- Hinge pin of a falling steel target, one in each machine, 200 a year.
- Datum: the middle of the hinge.
- Held by two fixed steel cheeks, 4 mm thick with 8.2 mm holes; inner faces at ±33.5 mm.
- The target turns on it through 90° in two dry plastic bushes, bore 8.06 mm, each from 23 to 33 mm out from the middle.
- Worst load: a 9 mm hit with the return spring set for .22 slams the target on its stops, an estimated 2.3 kN shared by both bushes.
- It must not creep out, yet a club must be able to draw it with hand tools.
- Rain; no lubrication.

Dry plastic bushes need a smooth pin that doesn't rust, so it is drawn stainless 303 bar of 8 mm, h9. The drawn surface is used as it comes; only the ends are turned.

Each bush's middle lies 7.5 mm inside the middle of its cheek. Half of 2.3 kN gives 1,150 × 7.5 / 50.3 mm³ = 171 MPa, below the 190 MPa at which even annealed 303 yields. The margin is small, and the load is an estimate to be tested.

An E-clip at each end holds the pin. The grooves are 6 mm across and 0.75 wide, and start 38 mm from the middle. That leaves 0.5 mm of play outside each cheek and keeps the weakened section clear of the bending.

The pin is 82 mm long, with 3 mm from each groove's inner side to the end. Chamfers of 0.5 mm lead it through the bushes. One clip off, and it slides out.

The part in FreeCAD (millimetres):

```python
"""Pivot pin."""

import FreeCAD as App
import Part
from FreeCAD import Vector

THICK = 4
LEAD_IN = 0.5
CHEEK_GAP = 67
PIN_D = 8
PIN_END = 3
CLIP_GROOVE = 6
CLIP_T = 0.7
CLIP_PLAY = 0.5
CLIP_Y, CLIP_SLOT = CHEEK_GAP / 2 + THICK + CLIP_PLAY, CLIP_T + 0.05


pin = Part.makeCylinder(PIN_D / 2, 2 * (CLIP_Y + PIN_END), Vector(0, 0, -CLIP_Y - PIN_END))
pin = pin.makeChamfer(LEAD_IN, [e for e in pin.Edges if isinstance(e.Curve, Part.Circle)])
for z in (CLIP_Y, -CLIP_Y - CLIP_SLOT):
    groove = Part.makeCylinder(PIN_D, CLIP_SLOT, Vector(0, 0, z))
    groove = groove.cut(Part.makeCylinder(CLIP_GROOVE / 2, CLIP_SLOT, Vector(0, 0, z)))
    pin = pin.cut(groove)

result = pin
Part.show(result)
```
